- Closes the back of a thumb controller, backs its circuit board and carries the trigger's pivot.
- Datum: controller's face, z outward. The open back, about 54 × 40 mm, is at z -15.
- Board: underside z -8.6. Thumb buttons at (-24.7, 0.3), (-13.5, 6.4), (-10.8, -11.2), (-20.4, -8), (7.5, -11.6) take 40 N.
- 2.2 × 9.5 mm screws at (-7.5, 15.5), (-1.5, -14.5), (-21.7, 8.6), heads at z -11.5; a 2.2 × 6.5 mm one enters the side wall at (0.8, 21.7, -3.8).
- Trigger: 4.6 mm thick tongue on a 2 × 8 mm pin through (13.8, 7.8, -11), along (-0.67, -0.74, 0). Finger load 30 N.
- Its return spring, 3.2 mm diameter, ends at (18.5, 3.5, -6) and pushes with 7 N along (0.74, -0.67, 0).
- A 7 mm grip button passes at (6.5, 12), a 9 mm plug along x at y -4, z -11.1. The plug's jack, 12 × 6 × 5 mm, hangs under the board from x 2.5 to 14.5.
- 150 a year.

The plate is only 1.2 mm thick, so the loads go into what stands on it. Ribs 3 mm wide and 3.9 mm high join the three screw bosses and three posts. They stop 1.3 mm short of the board. The posts are 3.4 mm in diameter and touch the board near three of the buttons; one is 2.3 mm from the outermost.

Round the trigger the plate becomes a solid bed as high as the ribs. Two cheeks, 1.5 mm thick, hold the pin on both sides of the tongue with 0.15 mm of play each. The pin slides in along a groove from the inner side and is glued in the cheeks, as nothing else keeps it from sliding back. A post with a small cone takes and centres the spring's end.

A lug receives the side screw, and the edge is cut away for the plug and beside the grip button. The outline leaves 0.15 mm to the shell.

Resin printing makes these details in one piece, outside down.

The part in build123d (millimetres):

```python
"""Controller cover."""

from functools import cache
from itertools import pairwise
from build123d import *

ON = (Align.CENTER, Align.CENTER, Align.MIN)
UNDER = (Align.CENTER, Align.CENTER, Align.MAX)
GAP = 0.2  # play of printed and moulded pieces
SHELL_PLAN = [(-33, 5), (-31.5, -7.5), (-25, -12.5), (-17, -18), (-4, -20.5), (5, -18.5), (13, -15.5), (20, -3), (24.5, 6.5), (14.1, 15.7), (11.4, 13.6), (11.1, 17),
              (6, 21), (-5.5, 22.5), (-23.5, 14)]
SHELL_H = 15
FACE_T = 1.6
COVER_T = 1.2
COVER_TOP = COVER_T - SHELL_H
KEY_FLANGE = 0.6
KEY_PLAY = 0.15
GRIP_AT = (6.5, 12)
GRIP_D = 7
SIDE_SCREW = Pos(0.8, 21.7, -3.8) * Rot(0, 0, -7.5) * Rot(-90, 0, 0)
TRIGGER_SINK = 11
TRIGGER_AT = Rot(0, 0, -42) * Pos(5, 15, -TRIGGER_SINK) * Rot(90, 0, 0)  # on its pin; y to the face, z inward along the pin
JACK_AT = (16.5, -4)
PLUG_D = 9
PLUG_L = 18
PAD_BOARD_Z = -8.6
PAD_SCREWS, PAD_SCREW_Z, PAD_POSTS = [(-7.5, 15.5), (-1.5, -14.5), (-21.7, 8.6)], -11.5, [(-27, 0), (-18, -11.5), (11.5, -9.5)]
RIB_W, RIB_TOP, RIB_KNOT = 3, PAD_BOARD_Z - 1.3, (-3, 2.9)
COVER_RIBS = [*((RIB_KNOT, screw) for screw in PAD_SCREWS), *pairwise([PAD_SCREWS[2], *PAD_POSTS[:2], PAD_SCREWS[1], PAD_POSTS[2]])]
TRIGGER_BED = [(-5, 0.8), (26, 0.8), (26, 16), (10, 16), (6, 6), (-5, 5)]  # carries the trigger's load between the jack and the grip button
TAPPING_PILOT, LUG_T, LUG_OVER = 1.9, 4.8, 2
JACK_BODY = (12, 6, 5)
GRIP_OPEN = (22, 5)  # the gap in the cover beside the grip button: its direction and width
JACK_Z = PAD_BOARD_Z - JACK_BODY[2] / 2
TONGUE_T = 4.6
TONGUE_X = (-3, 3.7)
TONGUE_ARM = 5
CHEEK_R = 2.3
CHEEK_T = 1.5
TRIGGER_PIN = (2, 8)
SPRING_D = 3.2
SPRING_WIRE = 0.45
SPRING_FROM = 1
SPRING_L = 5.4


def plan(points, radius, inset=0):
    with BuildSketch() as outline:
        Polygon(*points, align=None)
        if inset:
            offset(amount=-inset, kind=Kind.INTERSECTION)
        fillet(outline.vertices(), radius)
    return outline.sketch


PLUG_WAY = Pos(JACK_AT[0] - 1, JACK_AT[1], JACK_Z) * Rot(0, 90, 0)


@cache
def make_controller_cover():
    floor, cheek = COVER_TOP + TRIGGER_SINK, TONGUE_T / 2 + KEY_PLAY
    outline = plan(SHELL_PLAN, 0.5, FACE_T + KEY_PLAY)
    with BuildPart() as post:  # the trigger's spring bears on it
        with Locations(TRIGGER_AT * Pos(SPRING_FROM + SPRING_L, floor, 0)):
            Box(TONGUE_T, TONGUE_ARM + SPRING_D / 2 + 0.1 - floor, TONGUE_T, align=(Align.MIN, Align.MIN, Align.CENTER))
        extrude(outline, SHELL_H, dir=(0, 0, -1), mode=Mode.INTERSECT)
    with BuildPart() as cover:
        extrude(Pos(0, 0, -SHELL_H) * outline, COVER_T, dir=(0, 0, 1))
        with BuildSketch(Plane.XY.offset(COVER_TOP)):
            Polygon(*TRIGGER_BED, align=None)
            for start, end in COVER_RIBS:
                SlotCenterPoint((Vector(start) + Vector(end)) / 2, end, RIB_W)
            add(outline, mode=Mode.INTERSECT)
        extrude(amount=RIB_TOP - COVER_TOP)
        with Locations(*[(x, y, COVER_TOP) for x, y in PAD_POSTS]):  # they back the board where the thumb presses
            Cylinder(RIB_W / 2 + GAP, PAD_BOARD_Z - COVER_TOP, align=ON)
        with Locations(*[(x, y, COVER_TOP) for x, y in PAD_SCREWS]):
            Cylinder(3.2, PAD_BOARD_Z - COVER_TOP, align=ON)
        with Locations(*[Location((x, y, -SHELL_H), (180, 0, 0)) for x, y in PAD_SCREWS]):
            CounterBoreHole(1.2, 2.3, PAD_SCREW_Z + SHELL_H)
        with Locations(SIDE_SCREW * Pos(0, -LUG_OVER, -FACE_T - KEY_PLAY)):  # the lug for the side screw
            Box(6, SIDE_SCREW.position.Z + LUG_OVER - COVER_TOP, LUG_T, align=(Align.CENTER, Align.MIN, Align.MAX))
        with Locations(SIDE_SCREW):
            Cylinder(TAPPING_PILOT / 2, FACE_T + LUG_T + 0.5, align=UNDER, mode=Mode.SUBTRACT)
        with Locations((*GRIP_AT, COVER_TOP)):
            Cylinder(GRIP_D / 2 + KEY_FLANGE + KEY_PLAY, SHELL_H, align=ON, mode=Mode.SUBTRACT)
            Cylinder(GRIP_D / 2 + KEY_PLAY, COVER_T, align=UNDER, mode=Mode.SUBTRACT)
            with Locations(Rot(0, 0, GRIP_OPEN[0])):  # open to the edge, where only a sliver would stand
                Box(GRIP_D / 2 + 1.5, GRIP_OPEN[1], COVER_T, align=(Align.MIN, Align.CENTER, Align.MAX), mode=Mode.SUBTRACT)
        with BuildSketch(Plane(TRIGGER_AT * Pos(0, 0, cheek)), Plane(TRIGGER_AT * Pos(0, 0, -cheek - CHEEK_T))):
            Circle(CHEEK_R)
        extrude(amount=CHEEK_T)
        with Locations(TRIGGER_AT):
            Cylinder(TRIGGER_PIN[0] / 2 + 0.025, 2 * TRIGGER_PIN[1], mode=Mode.SUBTRACT)
        with Locations(TRIGGER_AT * Pos(0, -TRIGGER_PIN[0] / 2 - GAP, cheek + CHEEK_T)):  # the pin slides in along this groove
            Box(TRIGGER_PIN[0] + 2 * GAP, 2 * CHEEK_R, TRIGGER_PIN[1] + 1, align=(Align.CENTER, Align.MIN, Align.MIN), mode=Mode.SUBTRACT)
        with Locations(TRIGGER_AT * Pos(TONGUE_X[0] - GAP, 0, 0)):
            Box(TONGUE_X[1] - TONGUE_X[0] + 1, TRIGGER_SINK, 2 * cheek, align=(Align.MIN, Align.CENTER, Align.CENTER), mode=Mode.SUBTRACT)
        add(post)
        with Locations(PLUG_WAY):
            Cylinder(PLUG_D / 2 + GAP, PLUG_L, align=ON, mode=Mode.SUBTRACT)
        with Locations(TRIGGER_AT * Pos(SPRING_FROM + SPRING_L, TONGUE_ARM, 0) * Rot(0, -90, 0)):
            Cone(SPRING_D / 2 - SPRING_WIRE - 0.1, 0.6, 0.8, align=ON)
    return cover.part


result = make_controller_cover()
```
